- Job: the operator's key turns this part, and it turns the scroll that closes a 160 mm chuck.
- Datum: z runs outwards from the chuck's axis along this part's own axis.
- Chuck body: bore 28 mm from z 62 to the outside at z 80; pilot bore 12 mm from z 26.5 to 35; open room between them.
- Scroll: 45 bevel teeth with a pressure angle of 30°, between z 41 and 61.8, pitch cone with its apex at z = 0; this part needs 9 teeth.
- Retaining stud: 4.9 mm, crosses at z = 70, its axis 13.8 mm from this part's axis.
- Key: 10 mm square.
- Load: 120 N m, by hand, both ways.
- Must go in from outside; nothing may stand out of the chuck while it spins.
- Welding dust. 900 a year.

At 120 N m the teeth carry about 120 / 0.010 = 12 kN, so this small piece is worked hard. It is 16MnCr5, turned, with the teeth cut by a ball mill on an indexer, then case-hardened, ground on its journals and blackened.

It is held at both ends of the teeth, since an overhung pinion would tilt away from the scroll: a 27.92 mm head in the large bore and an 11.92 mm pilot in the small one. The pilot's root is the weak spot, at about 400 MPa by estimate, and has a 0.8 mm fillet.

The teeth taper towards the chuck's axis and are 27.8 mm across at the large end, just under the bore, so the piece slides in from outside. Behind them, a 17 mm waist twists with 16 x 120 000 / (π x 17³) = 124 MPa.

A groove round the head, 5.2 mm wide and 22.4 mm across at its floor, lets the stud hold it while it turns. It leaves 4 mm outside the corners of the square socket. The head ends at z 78.5, 1.5 mm inside the chuck.

CAD program (build123d, mm):

```python
"""Chuck pinion. z runs from the chuck's axis outward."""

import functools
import math
from build123d import *

HIGH = (Align.CENTER, Align.CENTER, Align.MAX)
LEAD_IN = 0.5  # chamfer on the ends of the pilot and the head
PRESSURE_ANGLE = 20
KEY_D = 28
KEY_PLAY = 0.08
KEY_FACE = 78.5
KEY_HEAD = 63
KEY_SQUARE = 10
KEY_SOCKET = 11
KEY_PILOT_D = 12
KEY_PILOT_END = 28
KEY_FILLET = 0.8
KEY_WAIST_D = 17
BEVEL_TEETH, CROWN_TEETH, BEVEL_ANGLE, BEVEL_FROM, BEVEL_TO = 9, 45, 30, 41, 59
BEVEL_ADDENDUM = 0.8
STUD_AT = (70, 13.8)
STUD_D = 5
STUD_PLAY = 0.1
KEY_GROOVE_D = 22.4


def polar(radius, degrees):
    return radius * math.cos(math.radians(degrees)), radius * math.sin(math.radians(degrees))


def stepped(start, *steps, bore=False, lead_in=LEAD_IN):
    """(r, z) along a shaft or bore from z = start; each step is (diameter, z of its end). Corners that stand out are chamfered."""
    way, points = -1 if bore else 1, []
    for k, (d, end) in enumerate(steps):
        for z, other, along in ((start, k - 1, 1), (end, k + 1, -1)):
            rise = way * (d - steps[other][0]) / 2 if 0 <= other < len(steps) else math.inf
            points += [(d / 2 - way * lead_in, z), (d / 2, z + along * lead_in)][::along] if rise > lead_in else [(d / 2, z)]
        start = end
    return points


def half_section(outside, inside=None):
    """What a turned piece is revolved from; both lists of (r, z) run upward."""
    inside = inside or [(0, outside[0][1]), (0, outside[-1][1])]
    with BuildSketch(Plane.XZ) as sketch:
        Polygon(*outside, *reversed(inside), align=None)
    return sketch.sketch


def ring_section(bore, outside, z0, z1):
    return half_section([(outside / 2, z0), (outside / 2, z1)], [(bore / 2, z0), (bore / 2, z1)])


def involute(angle):
    return math.tan(angle) - angle


def pitch_radius(module, teeth, helix):
    return module * teeth / 2 / math.cos(math.radians(helix))


def half_tooth(r, module, teeth, helix=0, shift=0, thinning=0, pressure=PRESSURE_ANGLE):
    """Half the angle (radians) that an involute tooth takes up at radius r."""
    normal = math.radians(pressure)
    across = math.atan(math.tan(normal) / math.cos(math.radians(helix)))
    base = pitch_radius(module, teeth, helix) * math.cos(across)
    return (math.pi / 2 + 2 * shift * math.tan(normal) - thinning / module) / teeth + involute(across) - involute(math.acos(min(1, base / r)))


def bevel_flank(z):
    """One flank of a tooth space of the key pinion at z, from the base circle outward, and the radius of its root."""
    module = 2 * z / CROWN_TEETH
    base, top = module * BEVEL_TEETH / 2 * math.cos(math.radians(BEVEL_ANGLE)), module * (BEVEL_TEETH / 2 + 1)
    radii = [base + (top - base) * (k / 5) ** 1.5 for k in range(6)]
    return [polar(r, 180 / BEVEL_TEETH - math.degrees(half_tooth(r, module, BEVEL_TEETH, pressure=BEVEL_ANGLE))) for r in radii], base - module / 2


@functools.cache
def bevel_gap():
    """One tooth space, on +x."""
    with BuildPart() as gap:
        for z in (BEVEL_FROM - KEY_FILLET, BEVEL_TO + 0.1):
            flank, root = bevel_flank(z)
            other = [(x, -y) for x, y in flank]
            with BuildSketch(Plane.XY.offset(z)):
                with BuildLine():
                    Spline(*reversed(flank))
                    ThreePointArc(flank[0], (root, 0), other[0])
                    Spline(*other)
                    Polyline(other[-1], (1.1 * flank[-1][0], 0), flank[-1])
                make_face()
        loft(ruled=True)
    return gap.part


KEY_GROOVE = (STUD_AT[0] - STUD_D / 2 - STUD_PLAY, STUD_AT[0] + STUD_D / 2 + STUD_PLAY)
KEY_CONE = [(z * (BEVEL_TEETH + 2 * BEVEL_ADDENDUM) / CROWN_TEETH, z) for z in (BEVEL_FROM, BEVEL_TO)]
KEY_STEM = stepped(KEY_PILOT_END, (KEY_PILOT_D - KEY_PLAY, BEVEL_FROM))[:-2] + [((KEY_PILOT_D - KEY_PLAY) / 2, BEVEL_FROM)]
KEY_OUTSIDE = [*KEY_STEM, *KEY_CONE, (KEY_WAIST_D / 2, BEVEL_TO), (KEY_WAIST_D / 2, KEY_HEAD), *stepped(KEY_HEAD, (KEY_D - KEY_PLAY, KEY_FACE))]
KEY_MOUTH_D = 15

with BuildPart() as pinion:
    revolve(half_section(KEY_OUTSIDE), Axis.Z)
    fillet(pinion.edges().filter_by(GeomType.CIRCLE).sort_by_distance((0, 0, BEVEL_FROM))[0], KEY_FILLET)
    revolve(ring_section(KEY_GROOVE_D, KEY_D, *KEY_GROOVE), Axis.Z, mode=Mode.SUBTRACT)
    with PolarLocations(0, BEVEL_TEETH, 180 / BEVEL_TEETH):
        add(bevel_gap(), mode=Mode.SUBTRACT)
    with Locations((0, 0, KEY_FACE)):
        CounterSinkHole(KEY_SQUARE / 2 + 0.1, KEY_MOUTH_D / 2, KEY_SOCKET + 2, 118)
        Box(KEY_SQUARE, KEY_SQUARE, KEY_SOCKET, align=HIGH, mode=Mode.SUBTRACT)  # for a 10 mm square chuck key

result = pinion.part
```
